Needed: 40,000 doors a year for the debris baskets of a pool robot. From the floor under its middle (x across, y along travel, z up), the door turns about y -92.4, z 34 on 4 mm pins at x ±129 and meets the basket's shell, 258 mm wide below z 155 and 342 mm above, at y -72; side barbs near y -95, z 193 keep it shut. The basket's domed lid covers it; over the door's back, the lid's underside lies near z 256 in the middle and z 216 at the sides. It carries a filter felt inside, a 34 mm lamp window at x 56, z 135, and an inlet neck with a 120 × 19 mm bore at x -61, y -73.6. Latch hooks cross it at x ±9.5, z 194 to 216. Suction reaches 3 kPa outward when clogged; fixed fins at y -55.7 back it to z 146 at x 0 and -60, to z 107 at x 60. Wet fingers must open it by pulling.

A clogged door of roughly 61,000 mm² takes 3 kPa × 0.061 m² = 180 N, too much for a thin lattice alone. Its back therefore lies at y -56, only 0.3 mm from the fins, and 6 mm bars between the lower windows stand at x -60, 0 and 60, right on them. The wall can then be 2.2 mm of ABS, injection moulded. Higher up it carries the suction unbacked, which must be tested.

The door's edge laps outside the basket with a 0.15 mm gap, which limits leakage without a gasket. The lap runs on into two flexible tabs, notched for the barbs, and into ears at the foot with holes 0.25 mm larger than the pins.

A pocket 64 mm wide, 34 mm high and 16 mm deep takes the fingers. Its walls flare by 3° toward the mouth, so with no undercut wet fingers would slip out when they pull. A lip 8 mm high and 2.2 mm thick therefore hangs across the top of the mouth, flush with the back: 26 mm stay open below it, and the fingertips hook 7 mm up behind it. An opening behind it in the pocket's floor lets the mould's core form it. The felt's designer is asked for a patch that closes this opening, glued on from the basket's side, where suction presses it against the 2.2 mm rim; the 69 × 39 mm piece that is cut out of the felt for the pocket will do. The floor has an opening for the inlet neck, and the back has a round hole for the lamp window and two slots for the hooks.

The part in CadQuery (millimetres):

```python
"""Basket door."""

import math
import cadquery as cq

WALL = 3
DRAFT, LEAST_DRAFT = 1.0, 0.6
SEAM = 0.3
HOOD_SIDE = 212
HOOD = [(0, 281, 0, 269), (33, 276, 27, 265), (58, 264, 46, 256.5), (89, 243, 72, 237), (132, 202, 106.5, 202),
        (147, 181, 119.5, 181), (164, 146, 133, 146), (178, 101, 144.5, 101), (187, 63, 151, 63)]
CREASE_Z = 202
CREASE_STEP = 1.2
DOME_RISE, DOME_FALL = 66, 49  # rise over the crease in the middle, and its loss at the lid's side
DOME_SHAPE = [1, 0.98, 0.895, 0.69, 0.36, 0]  # share of the rise, from the ridge to the crease
RIM_X = 177
LID_LOW, LID_CORNER, LID_CORNER_Z = 145, 34, 149
TUB_Z = 24
TUB_WALL = 3
NOZZLE_AT = (-61, -71)
BASKET_BACK = 56
BASKET_X = 129
BASKET_WALL = 2.2
BASKET_INSET = 6.2
BASKET_SEAM, BASKET_LAP, DOOR_GAP = -72, -81, 0.15  # y where basket and door meet, and to which the door laps
DOOR_PIVOT = (-92.4, 34)
DOOR_HEEL = 4.6
DOOR_PIN = (4, 12)
DOOR_TAB = (-104, 185, 196)
DOOR_BARB = (-98, -93, 190.5, 0.8)
FINGER_POCKET, FINGER_DEPTH = (32, 150, 184), 16
FINGER_LIP = 8  # height of the lip across the top of the pocket's mouth
NECK_AT = (NOZZLE_AT[0], -73.6)
NECK_SIZE = (120, 19)
HOOK_WINDOW = (1.7, 193.5, 212.3)
LATCH_WEB_X = 9.5
LIGHT_X = 56
LIGHT_Z = 135
LIGHT_D = 34


def tan(degrees):
    return math.tan(math.radians(degrees))


def polar(r, degrees, centre=(0, 0)):
    return centre[0] + r * math.cos(math.radians(degrees)), centre[1] + r * math.sin(math.radians(degrees))


def at_x(x):
    """Workplane with coordinates (y, z); it looks along +x."""
    return cq.Workplane("YZ", origin=(x, 0, 0))


def at_y(y):
    """Workplane with coordinates (x, z); it looks along -y."""
    return cq.Workplane("XZ", origin=(0, y, 0))


def rounded(centre, width, height, r):
    return cq.Sketch().push([centre]).rect(width, height).reset().vertices().fillet(r)


def shifted(points, by):
    """The points moved to the left of their run by a distance."""
    points = [cq.Vector(*p) for p in points]
    ways = [(b - a).normalized() for a, b in zip(points, points[1:])]
    out = []
    for p, before, after in zip(points, ways[:1] + ways, ways + ways[-1:]):
        way = (before + after).normalized()
        reach = by / way.dot(before)
        out.append((p.x - way.y * reach, p.y + way.x * reach))
    return out


def both_sides(half):
    """A curve that starts on the axis, with its mirror image before it."""
    return [(-u, v) for u, v in half[:0:-1]] + list(half)


def brick(x0, x1, y0, y1, z0, z1):
    return cq.Workplane().box(x1 - x0, y1 - y0, z1 - z0, centered=False).translate((x0, y0, z0))


def skin(outlines, ruled=False):
    return cq.Workplane(obj=cq.Solid.makeLoft([o.val() for o in outlines], ruled))


def arch(x):
    """Half of the arch of the robot's covers at x, from the ridge down."""
    share = (x / HOOD_SIDE) ** 2
    return [(y0 + (y1 - y0) * share, z0 + (z1 - z0) * share) for y0, z0, y1, z1 in HOOD]


def dome_z(x, y):
    """Height of the robot's domed top, of which the lid is a part."""
    place = min(abs(y) / arch(x)[4][0] * 5, 4.999)
    k, t = int(place), place % 1
    share = DOME_SHAPE[k] * (1 - t) + DOME_SHAPE[k + 1] * t
    return CREASE_Z + (DOME_RISE - DOME_FALL * (x / RIM_X) ** 2) * share


def dome_section(x, depth):
    band = arch(x)[4:8]
    top = [(y, dome_z(x, y)) for y in (band[0][0] * k / 5 for k in range(5))]
    run = shifted(both_sides(top + band), -depth)
    front = [(y - CREASE_STEP, z) for y, z in run[:3]] + [run[3]]
    rear = [run[-4]] + [(y + CREASE_STEP, z) for y, z in run[-3:]]
    return at_x(x).spline(front).spline(run[3:-3], parameters=list(range(11))).spline(rear).close()


def dome(depth):
    """All that lies more than depth under the dome and, below the crease, under the lids' fronts, which stand a step proud."""
    return skin([dome_section(x, depth) for x in (-190, -95, 0, 95, 190)])


def lid_outline(y, depth=0, top=290):
    """The lid's outline, a U seen along y, drawn in by depth."""
    r = LID_CORNER - depth
    corner = (RIM_X - LID_CORNER, LID_CORNER_Z + LID_CORNER)
    slope = math.degrees(math.atan(2 * (LID_CORNER_Z - LID_LOW) / corner[0]))
    foot, middle, rise = (polar(r, a, corner) for a in (slope - 90, -45, -DRAFT))
    head = (rise[0] + (top - corner[1]) * tan(0.6), top)

    def flip(p):
        return -p[0], p[1]
    return (
        at_y(y)
        .moveTo(*flip(foot))
        .threePointArc((0, LID_LOW + depth), foot)
        .threePointArc(middle, rise)
        .lineTo(*head)
        .lineTo(*flip(head))
        .lineTo(*flip(rise))
        .threePointArc(flip(middle), flip(foot))
        .close()
    )


def lid_prism(y0, y1, depth0, depth1):
    return skin([lid_outline(y0, depth0), lid_outline(y1, depth1)], True)


def back_plane(depth=0):
    """The door's wall as a workplane with coordinates (x, z); it looks into the basket."""
    return at_y(-BASKET_BACK - depth)


def door_floor(y):
    """Height of the door's floor, which rises toward the back for its draft."""
    return DOOR_PIVOT[1] - DOOR_HEEL - DOOR_GAP + (y - DOOR_PIVOT[0]) * tan(LEAST_DRAFT)


def basket_shell(y0, y1, depth, floor):
    """A well under a wide tray whose outline is the lid's, drawn in by depth from the basket's sizes at the seam. It widens toward -y."""
    depths = [depth + (y - BASKET_SEAM) * tan(LEAST_DRAFT) for y in (y0, y1)]
    well = skin([at_y(y).moveTo(0, (floor(y) + 170) / 2).rect(2 * (BASKET_X - d), 170 - floor(y))
                 for y, d in zip((y0, y1), depths)], True)
    return well.union(lid_prism(y0, y1, *(BASKET_INSET + d for d in depths)))


def under_lid(depth):
    return dome(depth).union(brick(-140, 140, -145, -40, 20, 120))


def back_windows():
    def top(x):
        return dome_z(x, BASKET_BACK) - 24
    columns = [(-120, -63), (-57, -3), (3, 57), (63, 120)]
    windows = [(x0, x1, 56, 108) for x0, x1 in columns]
    windows += [(-120, -63, 114, 183), (-57, -3, 114, 141), (-57, -41, 147, 183), (3, 31, 114, 141),
                (41, 75, 160, 183), (81, 120, 114, 183)]
    for way in (1, -1):
        windows += [(way * 41, way * 57, 189, 203), (way * 126, way * 150, 170, 183)]
    outlines = [rounded(((x0 + x1) / 2, (z0 + z1) / 2), abs(x1 - x0), z1 - z0, 2) for x0, x1, z0, z1 in windows]
    cutter = back_plane().placeSketch(*outlines).extrude(BASKET_WALL)
    for way in (1, -1):
        for x0, x1 in ((63, 118), (124, 150)):
            corners = [(way * x0, 189), (way * x1, 189), (way * x1, top(x1)), (way * x0, top(x0))]
            cutter = cutter.union(back_plane().polyline(corners).close().extrude(BASKET_WALL))
    return cutter


TRAY_X = RIM_X - BASKET_INSET  # the tray's side, at the seam


def door_inside():
    """The room in the door, and in the band by which it laps the basket."""
    return (basket_shell(-BASKET_BACK - BASKET_WALL, BASKET_SEAM - 1, BASKET_WALL, door_floor)
            .union(basket_shell(BASKET_SEAM, -110, -DOOR_GAP, door_floor)))


def door_keep():
    """The door seen from its end: the lap, with a tab at its top and an ear at its foot."""
    (tip, low, high), front = DOOR_TAB, DOOR_PIVOT[0] - 5.6
    outline = [(-50, 20), (-50, 290), (BASKET_LAP, 290), (BASKET_LAP, high + 0.3), (tip, high), (tip, low), (BASKET_LAP, low - 0.3),
               (BASKET_LAP, 78), (-90, 44), (front, 41), (front, 20)]
    return (
        at_x(-180)
        .polyline(outline)
        .close()
        .extrude(360)
        .edges("|X")
        .edges("<Y")
        .fillet(2)
        .edges(cq.selectors.NearestToPointSelector((0, front, 41)))
        .fillet(3)
    )


def finger_pocket(grow=0):
    half, low, high = FINGER_POCKET
    outline = rounded((0, (low + high) / 2), 2 * (half + grow), high - low + 2 * grow, 5 + grow)
    return back_plane(grow / 2).placeSketch(outline).extrude(FINGER_DEPTH + grow / 2, taper=3)


def lipped_pocket():
    """The pocket up to its lip, and the room behind the lip, which the mould's core forms through the pocket's floor."""
    half, _, high = FINGER_POCKET
    edge = high - FINGER_LIP
    above = (
        at_x(-40)
        .polyline([(-50, edge + 6 * tan(3)), (-50, 200), (-80, 200), (-80, edge - 24 * tan(3))])
        .close()
        .extrude(80)
    )

    def section(depth):
        wider = depth * tan(LEAST_DRAFT)
        u, v0, v1 = half - 1.1 + wider, edge - 1 - wider, high - 1.1 + wider
        return (
            back_plane(BASKET_WALL + depth)
            .moveTo(-u, v0)
            .lineTo(u, v0)
            .lineTo(u, v1 - 4)
            .tangentArcPoint((u - 4, v1), relative=False)
            .lineTo(4 - u, v1)
            .tangentArcPoint((-u, v1 - 4), relative=False)
            .close()
        )
    return finger_pocket().cut(above), skin([section(0), section(FINGER_DEPTH + 1)], True)


def hook_windows():
    half, low, high = HOOK_WINDOW
    return (
        back_plane()
        .pushPoints([(x, (low + high + 3.5) / 2) for x in (LATCH_WEB_X, -LATCH_WEB_X)])
        .rect(2 * (half + 0.6), high + 3.5 - low)
        .extrude(BASKET_WALL)
    )


def door_neck(grow=0):
    return rounded(NECK_AT, NECK_SIZE[0] + 2 * grow, NECK_SIZE[1] + 2 * grow, 2 + grow)


def door_openings():
    """The holes for the pins, and the notches for the barbs."""
    front, back, low, _ = DOOR_BARB
    hole = at_x(BASKET_X - 0.5).moveTo(*DOOR_PIVOT).circle((DOOR_PIN[0] + 0.25) / 2).extrude(5)
    notch = brick(TRAY_X - 0.5, TRAY_X + 5, front + 0.05, back + 0.5, low - 0.3, DOOR_TAB[2] + 1)
    return hole.union(notch).mirror("YZ", union=True)


low = TUB_Z + TUB_WALL
door = (
    basket_shell(-BASKET_BACK, BASKET_SEAM + 1, 0, lambda y: low)
    .union(basket_shell(BASKET_SEAM + BASKET_WALL, -106, -DOOR_GAP - BASKET_WALL, lambda y: low))
    .cut(door_inside())
    .intersect(door_keep())
    .intersect(under_lid(WALL + SEAM))
    .cut(brick(-BASKET_X - 0.6, BASKET_X + 0.6, -110, DOOR_PIVOT[0] - 2, 20, door_floor(DOOR_PIVOT[0]) + 0.1))
    .cut(brick(-5, 5, -110, DOOR_PIVOT[0] + 2, door_floor(DOOR_PIVOT[0]) - 0.6, 32))  # for the basket's gate scar
    .union(finger_pocket(BASKET_WALL))
)
for room in lipped_pocket():
    door = door.cut(room)
door = (
    door.cut(door_openings())
    .cut(back_windows())
    .cut(hook_windows())
    .cut(back_plane().moveTo(LIGHT_X, LIGHT_Z).circle(LIGHT_D / 2).extrude(BASKET_WALL))
    .cut(cq.Workplane("XY", origin=(0, 0, low)).placeSketch(door_neck(1.4)).extrude(WALL))
)

result = door
```
